We need the lowest plate of a 250 g quadcopter: it clamps four arm roots from below and is the floor under the flight camera. Datum: centre line for x, frame zero for y, aft positive.

Nine M2 screws pass up through it into the roots and the deck above, at (±10, -15), (±10, -1), (±10, 39.5), (±10, 48) and (0, 34). Two posts, 3.5 mm across, stand on it at (±12.75, -36). Camera plates 1.5 mm thick stand on it at x = ±10.8, each with a tab 5 mm long centred on y = -24.5. A bumper hooks over the nose and has a spare M2 hole at (0, -42).

Board screws with 3.5 mm heads sit above it at (±10, 9.25) and (±10, 29.25), and others at (±12.75, 6.5) and (±12.75, 32); a key must reach them all. The two front arms each press down at the centre line, near y = 0, with 26 N. Make 300 a year from stocked sheet, as light as you can.

Two front roots press 51 N in all onto the middle of this plate, between screws 20 mm apart. I leave 16 mm of solid plate there, between the camera window and the next one. In 1.5 mm phenolic laminate that gives 256 N mm / 6 mm³ = 43 MPa, under half of what the sheet bears.

It is routed, so the windows have rounded corners. The slots for the camera plates are 1.6 mm wide, close on a 1.5 mm tab, with a relief at each corner because a round cutter can't leave a square one.

Holes of 3.8 mm pass the inner board screws' heads, and 2 mm notches from the edge admit a key to the outer ones. The nose comes to a blunt point for the bumper. The rear edge is cut back between the last screws, where nothing needs clamping.

The model, in CadQuery:

```python
"""Bottom plate. Floor of the camera bay, and the clamp plate under the four roots."""

import math
import cadquery as cq

PLATE_T = 1.5                       # bottom plate, top plate, side plates, braces
M2_CLEAR = 2.2
HEAD_ROOM = 3.8                     # passes an M2 button head
KEY_ROOM = 2                        # passes its key
SHEET_PLAY = 0.1                    # in all, along and across a slot in which a routed plate stands
CORNER = 1                          # inside corners of routed plates
RELIEF_R = 0.8                      # where the cutter runs on past the square corners of a slot
NOSE_POST = (12.75, -36)
FRONT_POST = (10, -1)
REAR_POST = (10, 39.5)
FRONT_BOLT = (10, -15)              # second screw of a front arm
REAR_BOLT = (10, 48)                # second screw of a rear arm
CENTRE_BOLT = (0, 34)
NOSE_HOLE = (0, -42)                # spare, through bumper and plate
STACK = 20                          # 20 x 20 M2 board pattern
WHOOP_STACK = 25.5                  # 25.5 x 25.5 M2 board pattern, as open notches
STACK_Y = (FRONT_POST[1] + REAR_POST[1]) / 2    # flight controller
STACK_BOLTS = [(STACK / 2, STACK_Y + way * STACK / 2) for way in (-1, 1)]
CHEVRON = math.tan(math.radians(26))            # slope of the nose
ROOT_BACK = 52
NOSE_Y = -45
NOSE_W, NOSE_R, NOSE_CORNER_R = 14.8, 2, 1.5
DECK_W = 14
NOSE_CORNER = (NOSE_W, NOSE_Y + NOSE_W * CHEVRON)
BOTTOM_OUTLINE = [(0, NOSE_Y, NOSE_R), (*NOSE_CORNER, NOSE_CORNER_R), (NOSE_W, -20, 10), (DECK_W, -12, 10),
                  (DECK_W, ROOT_BACK, 3), (6, ROOT_BACK, 3), (4.5, 43, 2)]              # behind the camera bay
CAMERA_WINDOW = [(0, -36.7, CORNER), (6.1, -33.8, CORNER), (6.8, -26, 10), (4.9, -10, 1.5)]
BOTTOM_WINDOW = [(5.5, 6, 2), (5.5, 14.5, 2), (0, 17.5, 3)]
CAMERA_W = 20                       # micro camera with M2 side screws; one of 19 mm takes a washer a side
SIDE_X = (CAMERA_W + SHEET_PLAY + PLATE_T) / 2
TAB_Y, TAB_L = -24.5, 5
TAB_SLOT_W = PLATE_T + SHEET_PLAY


def pair(*stations):
    """Each station on the -x side and on the +x side."""
    return [(way * x, y) for x, y in stations for way in (-1, 1)]


def both(half):
    """A whole outline from its +x half."""
    return half + [(-x, y, r) for x, y, r in reversed(half) if x]


def rounded(corners):
    """A sketch of straight sides with a radius at each corner (x, y, radius)."""
    shape = cq.Sketch().face(cq.Wire.makePolygon([cq.Vector(x, y, 0) for x, y, _ in corners], close=True))
    for x, y, radius in corners:
        shape = shape.reset().vertices(cq.selectors.NearestToPointSelector((x, y, 0))).fillet(radius)
    return shape.reset()


def whoop_notches(width):
    """Notches from the deck's edges in to the 25.5 pattern."""
    return (
        cq.Workplane("XY", origin=(0, STACK_Y, 0))
        .rarray(2 * DECK_W, WHOOP_STACK, 2, 2)
        .slot2D(2 * DECK_W - WHOOP_STACK + width, width)
        .extrude(PLATE_T)
    )


def tab_slots():
    """Close slots for the side plates' tabs, with a dog-bone relief through each corner"""
    inset = RELIEF_R / math.sqrt(2)
    reach = TAB_L / 2 - inset
    reliefs = (
        cq.Workplane("XY")
        .pushPoints(pair((SIDE_X, TAB_Y - reach), (SIDE_X, TAB_Y + reach)))
        .slot2D(TAB_SLOT_W - 2 * inset + 2 * RELIEF_R, 2 * RELIEF_R)
        .extrude(PLATE_T)
    )
    return (
        cq.Workplane("XY")
        .pushPoints(pair((SIDE_X, TAB_Y)))
        .rect(TAB_SLOT_W, 2 * reach)
        .extrude(PLATE_T)
        .union(reliefs)
    )


def holes(stations, diameter):
    """Cutters for round holes through the plate."""
    return cq.Workplane("XY").pushPoints(stations).circle(diameter / 2).extrude(PLATE_T)


piece = cq.Workplane("XY").placeSketch(rounded(both(BOTTOM_OUTLINE))).extrude(PLATE_T)
for window in (CAMERA_WINDOW, BOTTOM_WINDOW):
    piece = piece.cut(cq.Workplane("XY").placeSketch(rounded(both(window))).extrude(PLATE_T))

result = (
    piece
    .cut(tab_slots())
    .cut(whoop_notches(KEY_ROOM))    # access to the board screws
    .cut(holes(pair(*STACK_BOLTS), HEAD_ROOM))
    .cut(holes(pair(NOSE_POST, FRONT_BOLT, FRONT_POST, REAR_POST, REAR_BOLT) + [CENTRE_BOLT, NOSE_HOLE], M2_CLEAR))
)
```
